A drone with detachable wings rests its tail on two of these, one under each wing joint. Each stands upright in a 3 mm gap between two ribs and must come off by hand once the wing is removed. With x aft from the leading edge on the centre line and z up from the chord plane, it hangs on a 9.525 mm pin at (410, 2) and a 4 mm dowel at (480, 0). The gap is free from x 364.5 to the trailing edge at 562, but the ribs beside it end at x 525. The back of the wing falls from z 36 at x 365 to z 1 at x 556, and the belly lies at z -21 at x 425 and -14 at x 480. The ground contact is at z -122, on wet grass or gravel. The drone stands about 11° nose-up on its longer front legs, so only the rear end of each part's underside meets firm, level ground. It carries about 35 N standing and must bear a 60 N sideways scrape. Yearly need: 240.

A flat plate that fills the 3 mm gap needs no fastener: pin and dowel locate it, and the ribs trap it. I rout it from phenolic laminate, which stands wear and wet ground better than bare plywood.

The holes are 9.6 and 4.1 mm, so it threads on by hand. Their 70 mm spacing stops it from swinging.

The blade is about 125 mm long just below the belly and 88 mm at the sole, before its corners are rounded. A 60 N scrape, 110 mm below the belly, gives 6,600 N mm / (125 x 3²/6 mm³) = 35 MPa. That shares the load over the whole blade, but the drone stands nose-up, so the scrape takes the sole's rear corner. The ribs end at x 525 and grip only the front 96 mm of the blade. If only the rear half of that, 48 mm, carried it, the stress would be 6,600 N mm / (48 x 3²/6 mm³) = 92 MPa. The laminate bears about 100 MPa in bending, which leaves hardly any reserve. Before I rout the year's parts, one must bear 60 N sideways at that corner, held between its ribs.

A 30 mm radius eases the inner corner where the blade turns down. The sole's corners have 10 mm radii, so they slide over stones. The top edge follows the wing's back and stands 0.5 mm proud, which closes the gap.

The part in FreeCAD (millimetres):

```python
"""Keel."""

import math
import FreeCAD as App
import Part
from FreeCAD import Vector

LOWER, UPPER = -1, 1
WING = [  # y, leading edge, trailing edge, height of the back, depth of the belly
    (0, 0, 622, 70, 44),
    (160, 10, 607, 66, 41),
    (325, 42, 562, 55, 33),
    (480, 84, 494, 40, 25),
    (600, 120, 455, 31, 20),
    (735, 165, 444, 24, 16),
    (870, 213, 462, 20.5, 13.5),
    (1020, 267, 497, 18, 12),
    (1270, 359, 558, 14.5, 9.5),
    (1400, 416, 589, 12, 8),
    (1530, 488, 620, 8.5, 5.5),
    (1600, 535, 635, 4, 3),
]
AEROFOIL = {UPPER: ((2.6, 2.95, 1.1), (2.6, 2.3, 0.3)), LOWER: ((2.75, 2.55, 3.0), (2.75, 3.5, 3.2))}
AEROFOIL_BLEND = (520, 870)
TAIL_EDGE = 0.5  # each skin's share of the blunt trailing edge
SEAM_Y = 325
PLY = 3
PIN_X = 410
PIN_Z = 2
FACING_Y = SEAM_Y + PLY / 2
KEEL_T, KEEL_X, KEEL_SOLE, KEEL_Z = 3, (365, 556), (462, 550), -122
KEEL_DOWEL_X, KEEL_DOWEL_D = 480, 4


def station(y):
    """Leading edge, trailing edge, back and belly at y, on fair curves through the rows."""
    rows = [(-WING[1][0], *WING[1][1:]), *WING]
    k = min(sum(row[0] <= abs(y) for row in rows), len(rows) - 1)

    def slope(i, c):
        a, b = rows[i - 1], rows[i]
        before = (b[c] - a[c]) / (b[0] - a[0])
        if i + 1 == len(rows):
            return before
        n = rows[i + 1]
        after = (n[c] - b[c]) / (n[0] - b[0])
        return (before * (n[0] - b[0]) + after * (b[0] - a[0])) / (n[0] - a[0])

    h = rows[k][0] - rows[k - 1][0]
    t = (abs(y) - rows[k - 1][0]) / h
    return [(1 - t) ** 2 * ((1 + 2 * t) * rows[k - 1][c] + t * h * slope(k - 1, c)) + t * t * ((3 - 2 * t) * rows[k][c] + (t - 1) * h * slope(k, c)) for c in range(1, 5)]


def height(x, y, side, depth=0):
    """z of the back or belly, or of the surface that lies depth inside it."""
    nose, tail, back, belly = station(y)
    out = min(max((abs(y) - AEROFOIL_BLEND[0]) / (AEROFOIL_BLEND[1] - AEROFOIL_BLEND[0]), 0), 1)
    a, b, c = (inner + (outer - inner) * out * out * (3 - 2 * out) for inner, outer in zip(*AEROFOIL[side]))
    high = back if side == UPPER else belly

    def curve(s):
        return high * math.sqrt(s) * (1 - s) * (a * (1 - s) ** 2 + 2 * b * s * (1 - s) + c * s * s) + TAIL_EDGE * s

    s = max((x - nose - depth) / (tail - nose - depth), 0)
    rise = (curve(s + 1e-8) - curve(s)) / 1e-8 / (tail - nose)
    return side * (curve(s) - depth * (math.hypot(1, rise) - rise * (1 - s) + 0.3 * (1 - math.sqrt(s)) ** 30))


def steps(a, b, count):
    return [a + (b - a) * k / count for k in range(count + 1)]


def closed(points, *corners):
    """A spline through the points, closed by straight lines over the corners."""
    spline = Part.BSplineCurve()
    spline.interpolate(Points=points, Parameters=[float(k) for k in range(len(points))])
    back = [points[-1], *corners, points[0]]
    return Part.Wire([spline.toShape(), *(Part.makeLine(a, b) for a, b in zip(back, back[1:]))])


def side_point(x, z):
    return Vector(x, -KEEL_T / 2, z)


def disc(x, z, d):
    return Part.makeCylinder(d / 2, KEEL_T, side_point(x, z), Vector(0, 1, 0))


def edges_at(shape, *places):
    """The edges across the keel's thickness at the given x and z."""
    return [e for e in shape.Edges if any((e.CenterOfMass - Vector(x, 0, z)).Length < 0.01 for x, z in places)]


x0, x1 = KEEL_X
back = [side_point(x, height(x, FACING_Y, UPPER) + 0.5) for x in steps(x1, x0, 6)]
corners = [(x0, -22), (425, -30), (KEEL_SOLE[0], KEEL_Z), (KEEL_SOLE[1], KEEL_Z)]
outline = closed(back, *(side_point(x, z) for x, z in corners))
keel = Part.Face(outline).extrude(Vector(0, KEEL_T, 0))
keel = keel.makeFillet(10, edges_at(keel, *corners[2:]))
keel = keel.makeFillet(30, edges_at(keel, corners[1]))
keel = keel.cut([disc(PIN_X, PIN_Z, 9.6), disc(KEEL_DOWEL_X, 0, KEEL_DOWEL_D + 0.1)])

result = keel
Part.show(result)
```
